This gear carries the drive across the gap between a motor's pinion and a wheel's axle, in a sealed, greased case. The pinion has 20 teeth and its axis is 20.4 mm from yours; the axle's gear has 28 teeth at 23.6 mm. Both are module 0.8, 20 degrees, with 6 mm faces. Your gear turns on a fixed 8 mm pin through a drawn-cup needle bearing, 12 mm outside and 8 mm wide. Along the pin there is 8.2 mm between a 14 mm boss and the cover's floor, and the mating teeth lie in the middle 6 mm of it. Each mesh carries up to 950 N for two seconds, in either direction of drive. Plan for 120 a year.

The two centre distances fix 31 teeth: (20 + 31) × 0.4 = 20.4 mm and (31 + 28) × 0.4 = 23.6 mm. An idler's teeth are bent one way by the pinion and the other way by the axle's gear in every turn, so I use 16MnCr5, hobbed and case-hardened.

A thin-walled needle cup takes its shape from the bore around it. The bearing seat is therefore ground after hardening, to 11.99 mm, and 5.4 mm of steel stands between it and the tooth roots. The teeth are 6 mm wide like their neighbours, but the bearing is 8 mm. A 16 mm hub stands out 1 mm on each face to support its full width, and also runs against boss and cover, with 0.2 mm of float in all.

The part in CadQuery (millimetres):

```python
"""Idler."""

from math import acos, cos, degrees, pi, radians, sin, tan
import cadquery as cq

BEARING_PRESS = 0.01
SEAM = 0.3
MODULE = 0.8
IDLER_Z = 31
GEAR_W = 6
BACKLASH = 0.06
NEEDLE_D, NEEDLE_W, IDLER_HUB_D = 12, 8, 16  # drawn-cup needle bearing HK0808
IDLER_HUB_H = (NEEDLE_W - GEAR_W) / 2


def polar(radius, angle, centre=(0, 0)):
    return centre[0] + radius * cos(radians(angle)), centre[1] + radius * sin(radians(angle))


def gear_outline(teeth):
    """Involute teeth of 20 degrees, one of them on +x."""
    pitch_r = MODULE * teeth / 2
    base, tip, root = pitch_r * cos(radians(20)), pitch_r + MODULE, pitch_r - 1.25 * MODULE
    roll = lambda r: tan(acos(base / r)) - acos(base / r)
    half = lambda r: degrees((pi * MODULE / 2 - BACKLASH) / (2 * pitch_r) + roll(pitch_r) - roll(max(r, base)))
    radii = [root, (root + pitch_r) / 2, pitch_r, (pitch_r + tip) / 2, tip]
    step = 360 / teeth
    wire = cq.Workplane("XY").moveTo(*polar(root, -half(root)))
    for k in range(teeth):
        a = 360 * k / teeth
        rising = [polar(r, a - half(r)) for r in radii]
        falling = [polar(r, a + half(r)) for r in reversed(radii)]
        wire = (
            wire.spline(rising[1:], includeCurrent=True)
            .threePointArc(polar(tip, a), falling[0])
            .spline(falling[1:], includeCurrent=True)
            .threePointArc(polar(root, a + step / 2), polar(root, a + step - half(root)))
        )
    return wire.close()


hub = cq.Workplane("XY", origin=(0, 0, -IDLER_HUB_H)).circle(IDLER_HUB_D / 2).extrude(NEEDLE_W)

result = (
    gear_outline(IDLER_Z)
    .extrude(GEAR_W)
    .union(hub)
    .faces(">Z")
    .workplane(origin=(0, 0, 0))
    .hole(NEEDLE_D - BEARING_PRESS)
    .faces("<Z or >Z")
    .edges(cq.selectors.RadiusNthSelector(0))
    .chamfer(SEAM)
)
```
